Upright wall in a cleaning robot: electronics on its front, water tanks 9 mm behind. Datum: centreline and floor; x to the left, z up, in mm. The tanks' fronts reach from x -264 to 264 and from z 508 to 1072.

- Stands on the floor plate, z 281. Two steel feet there, 5 mm thick, meet its front face and reach from x ±271 to ±349.
- Side rails run back from its side edges: 25 mm square, outer faces at ±297, tops at 975.
- Four steel tabs, 30 mm wide and 5 mm thick, are welded to its front face and hold the front covers: two at x ±293 with tops at 640, two at x ±270 with tops at 830.
- M5 screw pairs, level, as centre (x, z) and spacing: drives (±140, 385) 178; contactors (0 and ±96, 535) 78; fuses (±208, 535) 108; bus bar (70, 612) 88; fuse box (195, 612) 128; computer (-110, 705) 238; precharge (70, 798) 62; lidar box (185, 798) 98; (-185, -45 and 185, 880) 118; (70, 880) 62; (0, 955) 218.
- Circuit board: four M3 at 130 × 90 about (150, 700).
- Cable bushes for 36 mm holes, rings with a 32 mm bore: (250, 460), (-250, 440), (±242, 304).
- Load 75 N. Sixty a year.

A leak at the tanks must not reach the electronics, so the wall is one unbroken sheet from the floor plate to 8 mm above the tanks' fronts, 799 mm high. Its only large openings are the four 36 mm holes. The cable bushes only line them and leave 32 mm bores open round the cables, so a split plug of closed-cell foam must close each bore. The model still lacks these plugs.

A wall that ended level with the rails would stop 97 mm below the top of the tanks' fronts, and a leak up there could spurt over it. So the sheet goes on up between the rails to z 1080, 536 mm wide. That is 4 mm more than the tanks on each side, and leaves room for the cables that run forward over the rails.

I laser-cut it from 3 mm S235. Steel welds to the feet, rails and tabs and so becomes part of the upper frame. The laser cuts all the fixing holes in the same pass: 34 of 6.4 mm for pressed-in M5 nuts, so units can be changed from the front alone, and four for M3 standoffs.

Up to the rails' tops the wall is 594 mm wide, flush with their outer faces. At the bottom it flares to 666 mm, at 45 degrees above a 10 mm high strip. That lengthens the weld on each foot from 26 to 62 mm. The sheet is powder-coated after welding.

The model, in FreeCAD:

```python
"""Splash wall, laid flat: y is its height above the floor, and its front faces up, at z = 3."""

import FreeCAD as App
import Part
from FreeCAD import Vector

PLATE, FLOOR_T = 5, 6
BEAM, FRAME_LOW = (30, 80, 2), 195
FLOOR_LOW = FRAME_LOW + BEAM[1]
FLOOR = FLOOR_LOW + FLOOR_T
CABLE_HOLE = 36
WALL_CABLES = [(250, 460), (-250, 440), (242, 304), (-242, 304)]
POST = (25, 25, 2)
POST_X = 284.5
POST_TOPS = (1241, 975)
WALL_T = 3
WALL_HEAD = (268, 1080)  # half width and top above the rails: it covers the tanks' fronts and clears the cables over the rails
TAB_HOLE = 15
TAB_X = 318
BOARD_AT = (150, 700)
BOARD_HOLES = (130, 90)
UNITS = {  # width, height, depth, fins; places (x, z) on the splash wall
    "Motor drive": ((160, 130, 50), 9, [(140, 385), (-140, 385)]),
    "Contactor": ((60, 64, 55), 0, [(96, 535), (0, 535), (-96, 535)]),  # main, drives, charging
    "Fuse": ((90, 40, 36), 0, [(208, 535)]),
    "Charge fuse": ((90, 40, 36), 0, [(-208, 535)]),
    "Return bar": ((70, 30, 26), 0, [(70, 612)]),
    "Fuse box": ((110, 36, 34), 0, [(195, 612)]),
    "Computer": ((220, 150, 62), 15, [(-110, 705)]),
    "Safety controller": ((100, 70, 66), 0, [(-185, 880)]),
    "Router": ((100, 70, 30), 0, [(-45, 880)]),
    "Inertial sensor": ((44, 44, 22), 0, [(70, 880)]),
    "Converter": ((100, 64, 34), 7, [(185, 880)]),
    "Precharge unit": ((44, 40, 30), 0, [(70, 798)]),
    "Lidar box": ((80, 40, 28), 0, [(185, 798)]),
    "Safety inputs": ((200, 30, 40), 0, [(0, 955)]),
}
CLINCH_HOLE = 6.4
SIDES = (1, -1)  # left, right


def both(half):
    """A symmetric outline from its +x half."""
    return [*half, *[(-x, y) for x, y in reversed(half)]]


def rounds(spots, d):
    """Round holes through the wall."""
    return [Part.makeCylinder(d / 2, WALL_T, Vector(x, y, 0)) for x, y in spots]


def ears(length, centre):
    return [(centre[0] + s * (length / 2 + 9), centre[1]) for s in SIDES]


STANDOFF_SPOTS = [(BOARD_AT[0] + u * BOARD_HOLES[0] / 2, BOARD_AT[1] + v * BOARD_HOLES[1] / 2) for u in SIDES for v in SIDES]
UNIT_EARS = [spot for (w, _, _), _, spots in UNITS.values() for centre in spots for spot in ears(w, centre)]

half, foot = POST_X + POST[0] / 2, TAB_X + TAB_HOLE
outline = both([(foot, FLOOR), (foot, FLOOR + 2 * PLATE), (half, FLOOR + 2 * PLATE + foot - half), (half, POST_TOPS[1]),
                (WALL_HEAD[0], POST_TOPS[1]), WALL_HEAD])
points = [Vector(x, y, 0) for x, y in outline]
wall = Part.Face(Part.makePolygon(points + points[:1])).extrude(Vector(0, 0, WALL_T))
holes = rounds(WALL_CABLES, CABLE_HOLE) + rounds(UNIT_EARS, CLINCH_HOLE) + rounds(STANDOFF_SPOTS, 3)

result = wall.cut(holes)
Part.show(result)
```
